This is the playing surface of a fight stick, where both hands rub for hours. Datum: its centre, x to the right, y to the rear, in mm.

- It lies in a recess of a black ABS case, 227 deep and 1.5 below the lips. The case is 475.1 wide here and open at both ends.
- A 1.2 steel plate backs it. Six M5 button-head screws at x = 0 and ±212, y = ±105 clamp both.
- 30 mm snap-in buttons, rims 33, at (17, 36), (50, 49), (84.5, 44.5), (118, 33), (13.5, -3.5), (46.5, 9.5), (81.5, 5), (116, -6.5).
- 24 mm snap-in button at (194.5, 72.5); 16.5 mm key bezel at (-200, 78).
- Lever at (-69, 18): an 11.2 mm sleeve tilts 10.5° about a point 7 below the top face. A loose 37.5 mm washer must cover the opening.
- 150 N from a leaning hand; sweat; storage at -20 °C.
- It must feel like metal. 20,000 a year.

The surface must feel like metal and resist sweat, while the steel plate behind it gives the stiffness. So I use 1.5 mm aluminium 5052, which fills the recess flush. It is brushed and then anodised clear.

The outline is 475 x 226 mm, which leaves 0.5 mm at front and rear. Every opening is pierced and the outline blanked in one stroke, so the hole pattern doesn't depend on handling. The closest buttons are 34.8 mm apart, which leaves 4.8 mm of metal between 30 mm holes, over three thicknesses.

The lever's hole is 24 mm. At full tilt the sleeve reaches about 7 mm from the centre, so 5 mm stays clear, and the washer still covers the edge. The bezel gets an 18 mm hole.

In the cold the ABS shrinks about 0.27 % more than aluminium, 0.64 mm at the corner screws. The screw holes are therefore slots, 5.5 mm wide with 1.7 mm of run, that point at the centre. The screw heads hide them.

The model, in CadQuery:

```python
"""Top panel."""

from math import atan2, degrees
import cadquery as cq

PANEL_W, PANEL_D, PANEL_T, PANEL_R = 475, 226, 1.5, 1
SLOT_RUN = 1.7
SCREW_X, SCREW_Y, PANEL_SCREW_D = 212, 105, 5
PANEL_SCREWS = [(x, y) for y in (SCREW_Y, -SCREW_Y) for x in (-SCREW_X, 0, SCREW_X)]
ACTION, OPTIONS = (30, 33, 24.4), (24, 27.5, 18)
ACTION_AT = [(17, 36), (50, 49), (84.5, 44.5), (118, 33), (13.5, -3.5), (46.5, 9.5), (81.5, 5), (116, -6.5)]
OPTIONS_AT = (194.5, 72.5)
HOME_AT = (-200, 78)
HOME_HOLE = 18
LEVER_AT = (-69, 18)
LEVER_HOLE = 24


def heading(x, y):
    return degrees(atan2(y, x))


def panel_holes(over=0):
    """The holes that panel and support plate share: (diameter, places)."""
    return [(ACTION[0] + over, ACTION_AT), (OPTIONS[0] + over, [OPTIONS_AT]), (LEVER_HOLE, [LEVER_AT]), (HOME_HOLE + over, [HOME_AT])]


PANEL_SLOTS = (PANEL_SCREW_D + 0.5, PANEL_SCREWS)


def screw_slots(width, places, thickness):
    slots = cq.Workplane("XY")
    for at in places:
        slots = slots.add(
            cq.Workplane("XY", origin=(*at, 0))
            .slot2D(SLOT_RUN + width, width, heading(*at))
            .extrude(thickness)
        )
    return slots.combine()


width = PANEL_W
depth = PANEL_D
thickness = PANEL_T
radius = PANEL_R
holes = panel_holes()
slots = PANEL_SLOTS

plate = (
    cq.Workplane("XY")
    .box(width, depth, thickness, centered=(True, True, False))
    .edges("|Z")
    .fillet(radius)
)
for d, places in holes:
    plate = plate.cut(cq.Workplane("XY").pushPoints(places).circle(d / 2).extrude(thickness))
plate = plate.cut(screw_slots(*slots, thickness))

result = plate
```
